- Takes torque from a gear motor's shaft and drives a large wheel in a greased case.
- Datum: inner side of the outer bearing; distances run inboard in mm.
- Bearings 25x37x7, inner ring 28.8 mm outside: from -7 to 0 and from 32.5 to 39.5.
- Wheel: module 1.5, 84 teeth, 20 degrees, 78.75 mm away, teeth from 1.5 to 21.5.
- Motor shaft: 14 mm, enters from the inboard side and ends at 12.5. It has a 5 by 5 by 25 mm key centred at 27, and must plug in after the case is closed.
- Case pocket: 44 mm diameter.
- Torque: 34 N m, both ways.
- 2,000 a year.

The motor has to plug in from outside, so the pinion runs in its own two bearings and has a bore for the motor's shaft. That asks for a fairly large pinion. Centre distance and wheel give 21 teeth, with a root of 27.75 mm: room for a 14 mm bore, a keyway and about 4 mm of steel below the teeth.

The teeth carry some 2,160 N, and each works four times as often as one on the wheel. I use 16MnCr5, case-hardened, with teeth 22 mm wide so that they overlap the wheel's at both edges.

Beside the teeth the body is 27.4 mm. That is below the root, so the hob runs out freely, and below 28.8, so it bears only on the inner rings. The 25 mm journals and the bore are ground after hardening.

The key presses with 34 / 0.007 = 4,900 N. On a flank 2 mm high and 20 mm long between its round ends, that is roughly 120 MPa.

CAD program (build123d, mm):

```python
"""Roof pinion, about its own axis. z points outboard, and the brief's datum is at z = -17.5."""

import math
from build123d import *

MODULE = 1.5
PINION_TEETH = 21
BACKLASH = 0.08
PINION_Z, PINION_FACE, PINION_BORE = -40, 22, 14.02
CASE_DEPTH = 50
POCKET_Z = -17.5
MOTOR_KEY = (5, 5, 25, -44.5, 4)
PINION = [(7.5, -57), (12, -57), (12.505, -56.5), (12.505, -CASE_DEPTH), (13.7, -CASE_DEPTH), (13.7, POCKET_Z), (12.505, POCKET_Z), (12.505, -11), (12, -10.5),
          (PINION_BORE / 2, -10.5), (PINION_BORE / 2, -56.5)]
BASE = (Align.CENTER, Align.CENTER, Align.MIN)
SIDES = (1, -1)  # the two flanks of a tooth
UP = (0, 0, 1)


def outline(points, radius=0):
    """A polygon; radius rounds all corners, or is a list with one for each."""
    turn = sum(a[0] * b[1] - a[1] * b[0] for a, b in zip(points, [*points[1:], points[0]]))
    with BuildSketch() as sketch:
        Polygon(*(points if turn > 0 else points[::-1]), align=None)
        for point, r in zip(points, radius if isinstance(radius, list) else [radius] * len(points)):
            if r:
                fillet(sketch.vertices().sort_by_distance(point)[0], r)
    return sketch.sketch


def rod(d, z0, z1, mode=Mode.ADD):
    with Locations((0, 0, z0)):
        Cylinder(d / 2, z1 - z0, align=BASE, mode=mode)


def turned(points):
    revolve(Plane.XZ * outline(points), Axis.Z)


def keyway(width, height, length, z, floor):
    with Locations((0, 0, z)):
        Box(floor + height + 0.3, width, 4 * length, align=(Align.MIN, Align.CENTER, Align.CENTER), mode=Mode.SUBTRACT)


def gear_section(teeth):
    pitch, pressure = MODULE * teeth / 2, math.radians(20)
    base, root, tip = pitch * math.cos(pressure), pitch - 1.25 * MODULE, pitch + MODULE
    foot = max(base, root)
    involute = lambda angle: math.tan(angle) - angle
    half = lambda r: (math.pi * MODULE - BACKLASH) / 4 / pitch + involute(pressure) - involute(math.acos(min(base / r, 1)))
    with BuildSketch() as section:
        with BuildLine():
            for k in range(teeth):
                point = lambda r, side, k=k: Vector(r, 0).rotate(Axis.Z, 360 * k / teeth + side * math.degrees(half(r)))
                for side in SIDES:
                    ThreePointArc(*[point(r, side) for r in (foot, pitch, tip)])
                    if foot > root:
                        Line(point(root, side), point(foot, side))
                Line(point(tip, -1), point(tip, 1))
                Line(point(root, 1), point(root, -1, k + 1))
        make_face()
    return section.sketch


with BuildPart() as pinion:
    extrude(Plane.XY.offset(PINION_Z) * gear_section(PINION_TEETH), amount=PINION_FACE, dir=UP)
    rod(PINION_BORE, PINION_Z, PINION_Z + PINION_FACE, Mode.SUBTRACT)
    turned(PINION)
    keyway(*MOTOR_KEY)

result = pinion.part
```
